Behind an FC port, a sprung ferrule is shut into a bracket from the rear. Design the closure that also backs up its spring.

Zero is the bracket's rear face; forward is into the bracket, mm. The hole is M8 x 0.75, threaded 7.6 deep and open to 8.8. The rear of the ferrule's collar rests at 8.8. From it a 3.0 shank runs back 5.8, then a 2.0 tail carries the fibre another 7 and must pass out freely. The spring, 4.4 outside with 0.6 wire, surrounds the shank and must be 6.8 long when fitted. A plug may push the ferrule back 1.0 and no further; the spring then gives 12 N.

Behind the bracket, a tray lies 5.1 above the axis. It is fitted once and stays shut for life. We need 1,500 a year.

The spring's fitted length fixes the seat: 8.8 - 6.8 = 2 mm inside the bracket's rear face. The ferrule's shank ends at 3 mm, so it meets the same floor after exactly 1 mm. One face does both jobs.

A 2.2 mm hole through the floor lets the 2 mm tail out but stops the 3 mm shank. The spring's bore is 4.7 mm, 0.15 mm clear on each side, and opens to 5.5 mm at the mouth so that the spring finds its way in.

Everything lies on one axis, so the cup is turned from C360 brass bar, which cuts cleanly at this fine pitch. The M8 x 0.75 end is 6.4 mm long, including a 1.5 mm relief at the shoulder that lets the thread run out and the head seat flat. It stays clear of the ferrule's collar at full travel. The head is 9 mm across and 3 mm long and passes 0.6 mm under the tray. It needs no slot: the cup is screwed home by hand before the tray goes on, and thread-locker on its male thread keeps it shut for life.

The model, in FreeCAD:

```python
"""Spring cup. z = 0 is the shoulder; thread M8 x 0.75."""

import FreeCAD as App
import Part
from FreeCAD import Vector

FC_M = 8
FC_RELIEF_D = 7
CUP_THREAD_L, CUP_RELIEF, CUP_HEAD_D, CUP_HEAD_L, CUP_BORE, CUP_MOUTH, CUP_FLOOR, CUP_HOLE = 6.4, 1.5, 9, 3, 4.7, 5.5, 5, 2.2


def turned(*outline):
    """Revolves an outline of (diameter, z) about Z."""
    points = [Vector(d / 2, 0, z) for d, z in outline]
    profile = Part.Face(Part.makePolygon(points + points[:1]))
    return profile.revolve(Vector(0, 0, 0), Vector(0, 0, 1), 360)


floor, funnel = CUP_FLOOR - CUP_HEAD_L, (CUP_MOUTH - CUP_BORE) / 2

result = turned(
    (CUP_HOLE, -CUP_HEAD_L), (CUP_HEAD_D, -CUP_HEAD_L), (CUP_HEAD_D, 0), (FC_RELIEF_D, 0), (FC_RELIEF_D, CUP_RELIEF), (FC_M, CUP_RELIEF),
    (FC_M, CUP_THREAD_L - 0.5), (FC_M - 1, CUP_THREAD_L), (CUP_MOUTH, CUP_THREAD_L), (CUP_BORE, CUP_THREAD_L - funnel),
    (CUP_BORE, floor), (CUP_HOLE, floor),
)
Part.show(result)
```
